A motor-driven air capacitor tunes an RF circuit at 13.56 MHz. Eleven moving blades on its shaft turn in and out between twelve fixed ones; the moving blade is wanted.

Sizes from the shaft's axis:
- The shaft is 8 mm in diameter, with a flat 3.2 mm from the axis that sets every blade's angle. Halfway between most and least capacitance, the flat faces away from the fixed blades.
- Spacers, 12 mm in diameter and 7 mm long, separate the moving blades. The stack is clamped endwise and carries the current.
- The fixed blades are 1 mm thick, at a pitch of 8 mm. They fill one side of the shaft, from 2 to 50 mm away and 104 mm wide, with a cut-out of 12 mm radius round the axis.
- Fixed spacers, 9 mm in diameter, stand 45 mm to either side and 36 mm toward the fixed blades.
- Air gaps: 3 mm everywhere, for 4.5 kV peak; the circuit puts up to 4.1 kV on them.
- Capacitance: over 200 pF fully meshed, and least after half a turn.
- Current: 30 A through the whole stack.
- Speed: 60 degrees a second.
- Quantity: 440 a year.

Half a turn must take the capacitor from most to least, so the blade is a half disc. Its radius follows from the 200 pF. At 49 mm, a blade overlaps its neighbour by about 3,400 mm², and 22 gaps of 3 mm give 8.85 × 3.4 × 22/3 = 220 pF. At 45 mm it would be only 183 pF. Outward, the fixed spacers begin at √(45² + 36²) − 4.5 = 53.1 mm, so 4.1 mm of air remains.

The sheet is 1 mm thick. With the 7 mm spacers it makes the 8 mm pitch and leaves (7 − 1)/2 = 3 mm on each side of a fixed blade.

A half disc alone would hold only half of the shaft. A hub of 8 mm radius closes the eye and backs the spacers' whole 12 mm face, through which the current passes. The eye is 8.2 mm in diameter with a flat at 3.3 mm, so it slides over the shaft and lines up all eleven blades. This flat lies square to the half disc's straight edge, so the blades are half meshed when it faces away from the fixed ones.

5052 aluminium conducts well and stays flat when laser-cut. The blades are tumbled afterwards, since a burr in a gap at 4.1 kV invites a spark.

The model, in CadQuery:

```python
"""Tune rotor blade."""

import cadquery as cq

ROTOR_R = (45, 49)
BLADE_T = 1
SHAFT_D = 8
SHAFT_FLAT = 3.2


def rotor_blade(radius):
    eye = (
        cq.Workplane("XY")
        .circle(SHAFT_D / 2 + 0.1)
        .extrude(BLADE_T)
        .cut(
            cq.Workplane("XY")
            .box(10, 5, BLADE_T, centered=(True, False, False))
            .translate((0, SHAFT_FLAT + 0.1, 0))
        )
    )
    blade = (
        cq.Workplane("XY")
        .moveTo(0, -radius)
        .threePointArc((radius, 0), (0, radius))
        .close()
        .extrude(BLADE_T)
        .union(cq.Workplane("XY").circle(8).extrude(BLADE_T))
        .cut(eye)
    )
    return blade


def make_tune_rotor_blade():
    return rotor_blade(ROTOR_R[1])


result = make_tune_rotor_blade()
```
